Two snips blades slide face to face and turn on this bolt, which also sets how tightly they bear; heights count from the shear plane. The upper blade has an 8.5 mm bore up to +5 mm, with a 0.3 mm chamfer at its mouth, and above it a recess 12.5 mm wide and 2.5 mm deep, with a 0.5 mm round at its floor, that must hold the head flush, while the lower blade has an 8.5 mm bore down to −4.5 mm, an M8 × 1 thread from there to −9 mm, and a 4 mm thick lock nut beneath. A hard squeeze loads the joint with 5,600 N across the shear plane, the bolt must be turned with a screwdriver from the nut's side and go in 0.5 mm further as the faces wear, and 30,000 are needed a year for damp, oily use.

The main load is shear at the plane between the blades, so that section must be plain shank and not thread. The 8.46 mm shank is 8 mm long and ends 3 mm inside the lower blade. There 5,600 N over 56 mm² gives 100 MPa. It stops 1.5 mm short of the thread's start, which leaves room for the 1 mm neck and 0.5 mm of take-up.

23MnB4 suits cold heading and thread rolling, and it is then hardened to class 10.9. The shank is ground for 0.04 mm of play in the bores, and the bolt is zinc plated against damp.

The head is 12.2 mm wide and 2.5 mm high, and fills the recess flush. With no room for a drive there, the screwdriver slot, 1.2 mm wide and 1.5 mm deep, is in the threaded end. That end stands 1 mm out of the nut, so the bolt can be held while the nut is locked.

The part in CadQuery (millimetres):

```python
"""Centre bolt. z = 0 is the head's underside, 5 mm above the shear plane."""

import cadquery as cq

SHEAR_Z = 14  # the shear plane's height above the bolt's end
BLADE_T = 7.5
FLOOR_R = 0.5  # round the recess's floor, and so on the head's lower edge
BOLT_HEAD_D = 12.2
BOLT_HEAD_H = 2.5
BOLT_D = 8.46
BORE_CHAMFER = 0.3
PILOT = 3
THREAD = 8
PITCH = 1
SLOT_W, SLOT_DEPTH = 1.2, 1.5  # for a screwdriver, in the bolt's end
HEAD_SEAT = BLADE_T - BOLT_HEAD_H
ROLL_D = THREAD - 0.65 * PITCH
SHANK_END, THREAD_TOP, BOLT_END = (-HEAD_SEAT - depth for depth in (PILOT, PILOT + PITCH, SHEAR_Z))


def round_edge(body, r, z, radius):
    """Fillet the circular edge of radius r at height z."""
    return (
        body.edges("%CIRCLE")
        .filter(lambda e: abs(e.radius() - r) < 1e-3 and abs(e.Center().z - z) < 1e-3)
        .fillet(radius)
    )


# Half section of head, shank and thread: r, z
bolt = (
    cq.Workplane("XZ")
    .polyline([
        (0, BOLT_HEAD_H), (BOLT_HEAD_D / 2, BOLT_HEAD_H), (BOLT_HEAD_D / 2, 0),
        (BOLT_D / 2, 0), (BOLT_D / 2, SHANK_END), (ROLL_D / 2, SHANK_END),
        (ROLL_D / 2, THREAD_TOP), (THREAD / 2, THREAD_TOP), (THREAD / 2, BOLT_END), (0, BOLT_END),
    ])
    .close()
    .revolve(360, (0, 0, 0), (0, 1, 0))
)

bolt = round_edge(bolt, BOLT_HEAD_D / 2, BOLT_HEAD_H, 0.4)
bolt = round_edge(bolt, BOLT_HEAD_D / 2, 0, FLOOR_R)
bolt = round_edge(bolt, BOLT_D / 2, 0, BORE_CHAMFER)
bolt = round_edge(bolt, ROLL_D / 2, SHANK_END, 0.4)

slot = (
    cq.Workplane("XY", origin=(0, 0, BOLT_END))
    .box(2 * THREAD, SLOT_W, 2 * SLOT_DEPTH)
)

result = bolt.cut(slot)
```
